In each side wall of a robot's camera head, this part holds one bearing of the tilting cross shaft, keeps water out and ends the tilt. The wall's outer face is zero, outward positive. The 20 × 42 × 12 bearing lies from −12 to 0. A pod's 30 mm sleeve turns through the part, and its flange starts at 12 with a 6 mm pin, 29 mm off the axis, reaching in to 5; with the pod level, the pin is straight in front of the axis. Tilt must be free to 90° each way and stop soon after; the drive can run into the stop with 12 N m. The shaft goes in through the same wall opening with a 64 mm wheel on it. A push on a pod loads the bearing with 340 N. Rain and hoses reach it; 240 a year.

The wheel sets the size: the wall needs a 66 mm opening, so the cap has a 65.96 mm spigot that fills it and holds the much smaller bearing. Spigot, bearing seat and flange are turned in one chucking, which keeps the shaft true to the wall. Aluminium 6061 is ample for 340 N; it is anodised black.

The seat is 41.98 mm for a press fit. Outside a 2 mm shoulder, a 42 mm recess takes a 30 × 42 × 7 lip seal on the pod's sleeve. That makes the flange 9 mm thick, and at 90 mm across it has room for four M4 screws on a 78 circle. The flange is bedded on the wall in sealant, and the screws go in with thread lock, which seals their threads; dry, the joint would let a hose's water in past the spigot.

The same flange is the end stop. A milled groove, 6.4 wide and 4.5 deep, lets the pin travel 95° each way and clears its tip by 0.5 mm. At 12 N m the pin presses with 12 / 0.029 = 414 N, about 17 MPa on the groove's end.

The part in CadQuery (millimetres):

```python
"""Tilt cap. Its -x, the middle of the stop groove, points to the robot's front."""

import math
import cadquery as cq

CLEAR = {3: 3.4, 4: 4.5, 5: 5.5, 6: 6.6, 8: 9.0}
EDGE = 0.5  # lead-in on turned ends and seats
GRIP = 0.02


def polar(r, degrees):
    return r * math.cos(math.radians(degrees)), r * math.sin(math.radians(degrees))


def circle_of(r, count, start=0):
    return [polar(r, start + 360 / count * k) for k in range(count)]


TILT_BEARING = (20, 42, 12)
TILT_FACE = 80
TILT_SEAT = 66
TILT_CAP_D = 90
TILT_CAP_T = 9
TILT_CAP_SCREWS = circle_of(39, 4, 45)
POD_Y = 176
POD = 140
POD_INNER = POD_Y - POD / 2
TRUNNION_SLEEVE = (30, POD_INNER - TILT_FACE)  # runs in the cap's lip seal and stops on the bearing, so that bore and keyway open inside the head
STOP_R = 29
STOP_ANGLE = 95
STOP_GROOVE = (6.4, 4.5)


def stepped(z, rows, bore=False, edge=EDGE):
    """(radius, z) along a turned outside or bore from z through rows of (diameter, up to z), with its outer corners broken."""
    out, way = [], -1 if bore else 1
    for k, (d, end) in enumerate(rows):
        first, last = (not 0 <= j < len(rows) or way * (d - rows[j][0]) > 2 * edge for j in (k - 1, k + 1))
        out += [(d / 2 - way * edge, z), (d / 2, z + edge)] if first else [(d / 2, z)]
        out += [(d / 2, end - edge), (d / 2 - way * edge, end)] if last else [(d / 2, end)]
        z = end
    return out


def turned(outside, bore):
    """The body of revolution between an outside and a bore."""
    return cq.Workplane("XZ").polyline(outside + bore[::-1]).close().revolve(360, (0, 0, 0), (0, 1, 0))


TILT_SEAL = (TRUNNION_SLEEVE[0], 42)
TILT_CAP_OUTSIDE = stepped(-TILT_BEARING[2], [(TILT_SEAT - 0.04, 0), (TILT_CAP_D, TILT_CAP_T)])
TILT_CAP_BORE = stepped(-TILT_BEARING[2], [(TILT_BEARING[1] - GRIP, 0), (37, TILT_CAP_T - 7), (TILT_SEAL[1], TILT_CAP_T)], True)


def stop_groove():
    inner, outer = STOP_R - STOP_GROOVE[0] / 2, STOP_R + STOP_GROOVE[0] / 2
    start, end = 180 - STOP_ANGLE, 180 + STOP_ANGLE
    return (
        cq.Workplane("XY", origin=(0, 0, TILT_CAP_T))
        .moveTo(*polar(outer, start))
        .threePointArc(polar(outer, 180), polar(outer, end))
        .tangentArcPoint(polar(inner, end), relative=False)
        .threePointArc(polar(inner, 180), polar(inner, start))
        .tangentArcPoint(polar(outer, start), relative=False)
        .close()
        .extrude(-STOP_GROOVE[1])
    )


def make_tilt_cap():
    return (
        turned(TILT_CAP_OUTSIDE, TILT_CAP_BORE)
        .copyWorkplane(cq.Workplane("XY", origin=(0, 0, TILT_CAP_T)))
        .pushPoints(TILT_CAP_SCREWS)
        .hole(CLEAR[4], TILT_CAP_T)
        .cut(stop_groove())
    )


result = make_tilt_cap()
```
